- Keeps four cables and hoses off a belt drive inside a robot's upper arm, and anchors them. 300 a year.
- Datum: elbow axis at the pulleys' front face; x negative towards the motor.
- Pulley flanges: radius 29.3 at x = 0, radius 23.7 at x = -171.2.
- Six M5 spacers end 5 mm in front of the pulleys, at (-201.2, ±49), (-141.2, ±49) and (-87, ±42).
- The arm's cover is 13.5 mm in front of the pulleys.
- A 25 mm cable sleeve, turning slowly with the elbow, ends 6 mm in front of the pulleys.
- The lines lie on the guard's front, 24 mm wide and 6 mm high. Tie bands are 3.6 × 0.8 mm.
- Lines twist 160° each way and need a free run of at least 240 mm before the axis.
- A 4 mm brake lead passes from front to back at (-113, 44).
- Side room: 56 mm at x = -150, 35 mm at the neck, x = -62.
- Pull at the anchor: 20 N.

Depth decides the sheet. Between spacers and cover there are 8.5 mm, and lines with their tie take 6.8 mm. A 1.5 mm sheet fits with 0.2 mm to spare before coating, which takes up most of that; 2 mm would not.

The guard is flat DC01, laser-cut and powder-coated. Powder draws thin on a sharp edge and doesn't round it, and the part as drawn has sharp edges all over, which would chafe the cables and cut the ties. Before coating, the edges of outline, hole and slots must be rounded to 0.5 mm on both faces. A 31 mm half width covers the larger pulley and passes the neck. At the motor it widens to 55 mm to reach the spacers, and small ears reach the front pair. The waist between them lets the brake lead drop past.

A 26 mm hole clears the turning sleeve by 0.5 mm all round. The two pairs of tie slots sit on a tail, at x = -246 and -262, so the twist has its full length. Where the tail meets the wide part it is 48 mm across: 20 N × 52 mm over 18 mm³ gives 58 MPa.

The part in CadQuery (millimetres):

```python
"""Elbow belt guard. The ties are on its tail, so that the lines have a long way to twist in. The brake's lead drops through its waist.

x and y are the brief's. z = 0 is the guard's front, on which the lines lie, 6.5 in front of the pulleys; z points towards them.
"""

import cadquery as cq

CLEARANCE = {3: 3.4, 4: 4.5, 5: 5.5, 6: 6.6, 8: 9, 10: 11, 12: 13.5}
TIE = (3.6, 0.8)
SCREW = 5
CENTRES = 171.2
SLEEVE = 25
POSTS = (30, 49)
BUNDLE = 12
TIES = (-262, -246)
GUARD = 1.5
NECK_POST = (-87, 42)


def corners(dx, dy, x=0, y=0):
    return [(x + i * dx, y + j * dy) for i in (-1, 1) for j in (-1, 1)]


def both_sides(points):
    return [(x, s * y) for x, y in points for s in (1, -1)]


def symmetric(half):
    """An outline from its half on +y."""
    return [*half, *[(x, -y) for x, y in reversed(half)]]


def tie_slots(half, high, points):
    """Two slots in a sheet for a cable tie at each point; the lines run along x."""
    return (
        cq.Workplane("XY")
        .pushPoints(both_sides([(x, y + half + 0.9) for x, y in points]))
        .rect(TIE[0] + 1.4, 2)
        .extrude(high)
        .edges("|Z")
        .fillet(0.5)
    )


def belt_guard(sheet, hole):
    """It keeps the lines off belt and pulleys, and they are tied to it."""
    return (
        sheet.cut(tie_slots(BUNDLE, GUARD, [(x, 0) for x in TIES]))
        .faces(">Z")
        .workplane(origin=(0, 0, GUARD))
        .hole(hole)
        .pushPoints(corners(*POSTS, -CENTRES) + both_sides([NECK_POST]))
        .hole(CLEARANCE[SCREW])
    )


(x, y), r = NECK_POST, 31
back, front, half = -CENTRES - POSTS[0] - 9, -CENTRES + POSTS[0] + 9, POSTS[1] + 6
side = [(TIES[0] - 7, BUNDLE + 6), (back, BUNDLE + 12), (back, half), (front, half), (front, r), (x - 7, r), (x - 7, y + 6), (x + 7, y + 6),
        (x + 7, r), (-r, r)]

sheet = cq.Workplane("XY").polyline(symmetric(side)).close().extrude(GUARD).edges("|Z").fillet(3)
sheet = sheet.union(cq.Workplane("XY").center(-r, 0).slot2D(4 * r, 2 * r).extrude(GUARD))

result = belt_guard(sheet, SLEEVE + 1)
```
